A mower's electrical box is made of thin sheet and is open at the rear for a removable panel. This part stiffens the long edges of that opening, one at the top and one at the bottom.

- Datum: the inside face of one end wall. The other end wall is 577 mm away, and the part spans between them.
- It lies inside the box's top or floor sheet, flush with the rear edge.
- The opening may lose no more than 20 mm of height to it, nor the box more than 20 mm of depth.
- A person leaning on the box loads the upper one with 400 N downward at mid-length. It must not stay bent.
- Once fitted, its ends are closed by the walls, and the whole box is heated to about 200 °C.
- 1,200 a year.

Taken as a beam on its two ends, without help from the sheet, it sees 400 x 577 / 4 = 57,700 N mm. A 15 mm square tube with 1.5 mm walls has a section modulus of about 320 mm³, so the stress is 180 MPa, under the 235 of S235. It sags about 3 mm and springs back. The 15 mm also stays within the 20 mm allowed.

Stock tube only has to be sawn to 577 mm, with square ends that meet the walls. Its flat faces suit the box's sheet on one side and the panel's fittings on the other.

Closed ends would trap air and moisture when the box is heated. A 3 mm vent, 15 mm from one end, lets them out. It sits on the face toward the inside of the box, out of the rain, and where the bending moment is small.

The model, in FreeCAD:

```python
"""Long rim, along Z. The origin is on its axis at mid-length, 288.5 mm from either end wall; -X points into the box, Y up."""

import FreeCAD as App
import Part
from FreeCAD import Vector

THIN = 1.5
BOX_HALF = 290
RIM_TUBE, RIM_VENT_D, RIM_VENT_AT = 15, 3, 15
LONG_RIM = 2 * (BOX_HALF - THIN)
length = LONG_RIM

tube = Part.makeBox(RIM_TUBE, RIM_TUBE, length, Vector(-RIM_TUBE / 2, -RIM_TUBE / 2, -length / 2))
tube = tube.makeFillet(THIN, [e for e in tube.Edges if e.BoundBox.ZLength > length / 2])

bore = RIM_TUBE - 2 * THIN
tube = tube.cut(Part.makeBox(bore, bore, length, Vector(-bore / 2, -bore / 2, -length / 2)))

vent = Part.makeCylinder(
    RIM_VENT_D / 2,
    3 * THIN,
    Vector(-RIM_TUBE / 2 - 1.5 * THIN, 0, length / 2 - RIM_VENT_AT),
    Vector(1, 0, 0),
)
tube = tube.cut(vent)

result = tube
Part.show(result)
```
